Two blocks carry the rods and screw of a syringe pump. They stand on a 1 mm sheet deck, and this part ties them together from below. Datum: the left block's inner face, on the screw's centreline; x runs right, y to the rear.

- Left block: M4 threads at (-13, ±25), 3 mm dowels at (-5, ±23).
- Right block: M4 at (157, ±21) and (187, ±30), dowels at (175, ±36).
- The blocks are loaded against each other with 5.7 N m of bending.
- A 6 mm belt passes down at x = -13, between y = -3 and 13. It is fitted past the screw's end at x = -16.5.
- A motor bracket hangs from four M3 screws at x = 11 and 29, y = -8.2 and 45.8.
- An 8.4 mm spring passes at (161, 36); its 12 mm washer must stop against the underside.
- Spills run along the underside. From x = 82 on, a tray catches drips only as far back as y = 43, with mains terminals behind it.
- 1,500 a year.

The part is a flat tie with many holes, so I cut it by laser from 5 mm 6061-T6, then drill, ream and tap it in one holding. That holding sets how well the two blocks line up.

A 92 × 54 mm window between the blocks saves about 66 g. It leaves strips 17 and 15 mm wide. Together they take the 5.7 N m at 5,700/(32 × 5²/6) = 43 MPa, which is low for this alloy.

The belt's window is 18 × 32 mm. It runs 7 mm past the screw's end, so a 6 mm belt hangs through it flat. The bracket's M3 threads are cut straight into the 5 mm plate. The spring's hole is 9.2 mm: the spring passes and the 12 mm washer stops.

The rear edge lies at y = 53 only at the left, where the bracket needs it. From x = 40 on it steps in to y = 42, so that it drips into the tray.

The model, in FreeCAD:

```python
"""Base plate. x = 0 lies 82 mm to the right of the left block's inner face, y = 0 on the screw's centreline; z = 0 is the underside."""

import math
import FreeCAD as App
import Part
from FreeCAD import Vector

M4_CLEAR = 4.5
END_X = -82
END_L = 25
HOLDER_X = 65
HOLDER_L = 50
LEAD_IN = 0.3
END_SCREWS = [(-13, y) for y in (-25, 25)]
END_DOWELS = [(-5, y) for y in (-23, 23)]
HOLDER_SCREWS = [(10, -21), (10, 21), (40, -30), (40, 30)]
HOLDER_DOWELS = [(28, y) for y in (-36, 36)]
BLOCK_SCREWS = [(END_X + x, y) for x, y in END_SCREWS] + [(HOLDER_X + x, y) for x, y in HOLDER_SCREWS]
BLOCK_DOWELS = [(END_X + x, y) for x, y in END_DOWELS] + [(HOLDER_X + x, y) for x, y in HOLDER_DOWELS]
DOWEL_D = 3
BASE_T, BASE_R = 5, 4
BASE_X0, BASE_X1, BASE_Y0, BASE_Y1 = END_X - END_L - 4, HOLDER_X + HOLDER_L, -44, 53
BASE_STEP = (-42, 42)  # from here on its rear edge is set back, so that it drips into the tray and not on the mains terminals
BASE_WINDOW_AT, BASE_WINDOW = (10, 0), (92, 54)
SCREW_LEFT = END_X - 16.5
TEETH = 20
BELT_PITCH = 2
BELT_L = 150
BELT_W = 6
BELT_LEAN = 20
CENTRES = (BELT_L - TEETH * BELT_PITCH) / 2
MOTOR_Y = CENTRES * math.sin(math.radians(BELT_LEAN))
BELT_WAY, BELT_WINDOW_W, BELT_WINDOW_R, BELT_WINDOW_Y = BELT_W + 1, 18, 5.5, (-13, 19)
BELT_WINDOW_X = SCREW_LEFT - BELT_WAY + BELT_WINDOW_W / 2
MOTOR_X = END_X + 2
CRADLE_SLOTS = [(x, y) for x in (9, 27) for y in (-27, 27)]
POST_AT = (14, 36)
POST_X, POST_Y = HOLDER_X + POST_AT[0], POST_AT[1]
CLAMP_SPRING_POCKET = 9.2


def bore(d, depth, lead_in=LEAD_IN):
    """The room of a hole with a lead-in at its top, from z = 0 down."""
    shank = Part.makeCylinder(d / 2, depth - lead_in, Vector(0, 0, -depth))
    mouth = Part.makeCone(d / 2, d / 2 + lead_in, lead_in, Vector(0, 0, -lead_in))
    return shank.fuse(mouth)


def rounded(corners, r):
    """A plate of the base's thickness from (x, y) corners, all rounded by r."""
    points = [Vector(x, y, 0) for x, y in corners]
    body = Part.Face(Part.makePolygon(points + points[:1])).extrude(Vector(0, 0, BASE_T))
    return body.makeFillet(r, [e for e in body.Edges if e.BoundBox.ZLength > BASE_T / 2])


def window(x, y, length, width, r):
    """The room of a rounded window centred on (x, y)."""
    x0, x1, y0, y1 = x - length / 2, x + length / 2, y - width / 2, y + width / 2
    return rounded([(x0, y0), (x1, y0), (x1, y1), (x0, y1)], r)


def belt_window():
    return window(BELT_WINDOW_X, sum(BELT_WINDOW_Y) / 2, BELT_WINDOW_W, BELT_WINDOW_Y[1] - BELT_WINDOW_Y[0], BELT_WINDOW_R)


CRADLE_SCREWS = [(MOTOR_X + x, MOTOR_Y + y) for x, y in CRADLE_SLOTS]


def base_blank():
    """The base plate with its windows."""
    step_x, step_y = BASE_STEP
    blank = rounded([(BASE_X0, BASE_Y0), (BASE_X1, BASE_Y0), (BASE_X1, step_y), BASE_STEP, (step_x, BASE_Y1), (BASE_X0, BASE_Y1)], BASE_R)
    blank = blank.cut(window(*BASE_WINDOW_AT, *BASE_WINDOW, 2 * BASE_R))
    return blank.cut(belt_window())


plate = base_blank()
for places, d in ((BLOCK_SCREWS, M4_CLEAR), (BLOCK_DOWELS, DOWEL_D), (CRADLE_SCREWS, 3), ([(POST_X, POST_Y)], CLAMP_SPRING_POCKET)):
    for x, y in places:
        plate = plate.cut(bore(d, BASE_T).translated(Vector(x, y, BASE_T)))

result = plate
Part.show(result)
```
